This pinion passes the drive of a toy's gear train from a small plastic gear to the wheel on the crankshaft, at 2 to 1. Both it and the small gear turn loosely on the same fixed 2.0 mm rod, and must turn as one.

Positions along the rod start at this part's inner end:
- Small gear's teeth, to be gripped: 10 teeth, module 0.5, shift +0.3, 6.15 mm over the tips, reaching in 2.9 mm.
- Crankshaft wheel: 24 teeth, module 0.75, shift -0.3, 19.05 mm over the tips, 13.5 mm away. Its teeth run from 4.2 to 8.7 mm, where a flange 20.4 mm in diameter begins.
- A fixed rib stands at 8.6 mm.

It carries 2.3 mN m at 112 rpm, and about three times that at stall. A child slides it on by hand. Make 60,000 a year.

The small gear already has teeth, so they can serve as a spline and no key or glue is needed. One end of this piece is a cup with a socket of the same tooth form, 0.05 mm larger all round and 3.1 mm deep. It slides on by hand and takes the torque on ten teeth.

The other end has 12 teeth of module 0.75, half the wheel's 24. The cup is 12.6 mm across and would run into the wheel, so it stops at 3.9 mm, 0.3 mm short of it. The teeth end at 8.4 mm, clear of both the flange and the rib, and mesh over 4.2 mm.

It is moulded in acetal for low friction on the rod, with a 2.1 mm bore. A ring-shaped groove in the cup leaves walls of about 1 mm round the socket instead of a thick lump that would sink. The gate lies in a dimple 0.6 mm deep, below the end face.

The model, in FreeCAD:

```python
"""Grey pinion."""

import FreeCAD as App
import Part
from FreeCAD import Vector
from math import acos, cos, pi, radians, sin, tan

GREEN_MESH = (0.5, 10, 40)
GREY_MESH = (0.75, 12, 24)
SHIFT = 0.3
BACKLASH = 0.3
PINION_L = 3
GATE_SINK, GREY_GATE_R = 0.6, 2.4  # the gears' gates lie under their running faces
ROD_D = 2
GREY_X = 2.2
OUTPUT_X = 6.4
GREY_L = 8.4


def gear(module, teeth, shift, grow=0, addendum=0.85, dedendum=1.25):
    """An involute outline of 20 degrees with its first tooth on +x; grow widens it into a socket."""
    pitch = module * teeth / 2
    base = pitch * cos(radians(20))
    root, tip = pitch + module * (shift - dedendum) + grow, pitch + module * (shift + addendum) + grow

    def involute(radius):
        angle = acos(min(base / radius, 1))
        return tan(angle) - angle

    def flank(radius, middle, side):
        half = (module * (pi / 2 + 2 * shift * tan(radians(20)) - BACKLASH / 2) + 2 * grow) / (2 * pitch)
        angle = middle + side * (half + involute(pitch) - involute(radius))
        return Vector(radius * cos(angle), radius * sin(angle), 0)

    edges = []
    for k in range(teeth):
        middle = 2 * pi * k / teeth
        rise = [flank(r, middle, -1) for r in (base, (base + tip) / 2, tip)]
        fall = [flank(r, middle, 1) for r in (tip, (base + tip) / 2, base)]
        foot = flank(root, middle, 1)
        edges += [
            Part.LineSegment(flank(root, middle, -1), rise[0]).toShape(),
            Part.Arc(*rise).toShape(),
            Part.LineSegment(rise[-1], fall[0]).toShape(),
            Part.Arc(*fall).toShape(),
            Part.LineSegment(fall[-1], foot).toShape(),
            Part.LineSegment(foot, flank(root, middle + 2 * pi / teeth, -1)).toShape(),
        ]
    return Part.Face(Part.Wire(edges))


def make_grey_pinion():
    """Its cup, which starts at z = 0, is splined onto the small gear's teeth."""
    cup = OUTPUT_X - GREY_X - 0.3
    pinion = Part.makeCone(12.6 / 2, 12.5 / 2, cup)
    teeth = gear(*GREY_MESH[:2], SHIFT).translated(Vector(0, 0, 1)).extrude(Vector(0, 0, GREY_L - 1))
    pinion = pinion.fuse(teeth).removeSplitter()
    pinion = pinion.cut(gear(*GREEN_MESH[:2], SHIFT, 0.05).extrude(Vector(0, 0, PINION_L + 0.1)))
    groove = Part.makeCylinder(10.4 / 2, cup - 1.2).cut(Part.makeCylinder(8.2 / 2, cup - 1.2))
    pinion = pinion.cut(groove)
    # a dimple for the gate
    pinion = pinion.cut(Part.makeCylinder(1.6 / 2, GATE_SINK, Vector(GREY_GATE_R, 0, GREY_L - GATE_SINK)))
    pinion = pinion.cut(Part.makeCylinder((ROD_D + 0.1) / 2, 11, Vector(0, 0, -1)))
    return pinion.removeSplitter()


result = make_grey_pinion()
Part.show(result)
```
